- People work beneath a furnace body that is tilted up on two pivots. At each pivot, a pin pushed in by hand must lock the body's arm to the fixed fork.
- Measured inward from the fork's outer face: fork plates at 0 to 40 mm and 158 to 198 mm, bored 50 mm; the arm at 49 to 149 mm, with a 56 mm hole.
- A guide, also bored 50 mm, reaches 40 mm outward from that face.
- A spring-loaded catch sits in the guide, 24 mm outside the face. Its 6 mm tip reaches to 21 mm from the bore's axis, and must hold the pin both locked and drawn back.
- Drawn back, the pin stays in guide and outer plate, and leaves the gap free for the arm.
- Load with a frozen charge: 33.6 kNm / (2 × 0.15 m) = 112 kN across each pin.
- The pit's wall is 401 mm outside the fork. Dust and heat.
- Yearly need: 120.

Each pin must bear 112 kN, yet slide by hand in a dusty bore.

- It is turned from quenched and tempered 42CrMo4 and blackened. The shank is 49.7 mm, for 0.3 mm of play.
- The shank is 242 mm long: 40 mm of guide, 198 mm of fork and 4 mm beyond. A 3 mm chamfer leads it into the far plate.
- The 66 mm head, 16 mm thick, stops on the guide and gives the hand a grip.
- Two grooves take the catch, 16 and 182 mm from the head. They are 8 mm wide for its 6 mm tip. The 166 mm between them draws the pin's end back to 4 mm short of the gap.
- When locked, the second groove lies inside the arm, and its 40.7 mm core is the weakest section. It sees about 56 kN × 40 mm / 6620 mm³ = 340 MPa, which would leave S355 no margin.

CAD program (build123d, mm):

```python
"""Lock pin. Its head's underside is z = 0."""

from build123d import *

FORK_T = 40
FORK_GAP = 118
FORK_SPAN = FORK_GAP + 2 * FORK_T
PIN_TIP = 4
PIN_CHAMFER = 3
LOCK_PIN = 50
LOCK_PLAY = 0.3
LOCK_HEAD, LOCK_GROOVE = (66, 16), (8, 4.5)  # across, long; wide, deep
LOCK_TRAVEL, LOCK_SHANK = FORK_GAP + FORK_T + 2 * PIN_TIP, FORK_SPAN + FORK_T + PIN_TIP
PLUNGER_AT = 24
LOCK_GROOVES = (FORK_T - PLUNGER_AT, FORK_T - PLUNGER_AT + LOCK_TRAVEL)  # from the head: locked, drawn back
UP = (Align.CENTER, Align.CENTER, Align.MIN)


def disc(outside, thick, bore=0):
    with BuildPart() as flat:
        Cylinder(outside / 2, thick, align=UP)
        if bore:
            Cylinder(bore / 2, thick, align=UP, mode=Mode.SUBTRACT)
    return flat.part


def turned(outline):
    """A piece of the lathe from its half section (radius, z)."""
    with BuildPart() as piece:
        with BuildSketch(Plane.XZ):
            Polygon(*outline, align=None)
        revolve(axis=Axis.Z)
    return piece.part


grooves = LOCK_GROOVES

r, (head, long), edge = (LOCK_PIN - LOCK_PLAY) / 2, LOCK_HEAD, PIN_CHAMFER
with BuildPart() as pin:
    add(turned([(0, -LOCK_SHANK), (r - edge, -LOCK_SHANK), (r, edge - LOCK_SHANK), (r, 0), (head / 2 - edge, 0), (head / 2, edge), (head / 2, long - edge), (head / 2 - edge, long), (0, long)]))
    for z in grooves:
        with Locations((0, 0, -z - LOCK_GROOVE[0] / 2)):
            add(disc(head, LOCK_GROOVE[0], 2 * (r - LOCK_GROOVE[1])), mode=Mode.SUBTRACT)

result = pin.part
```
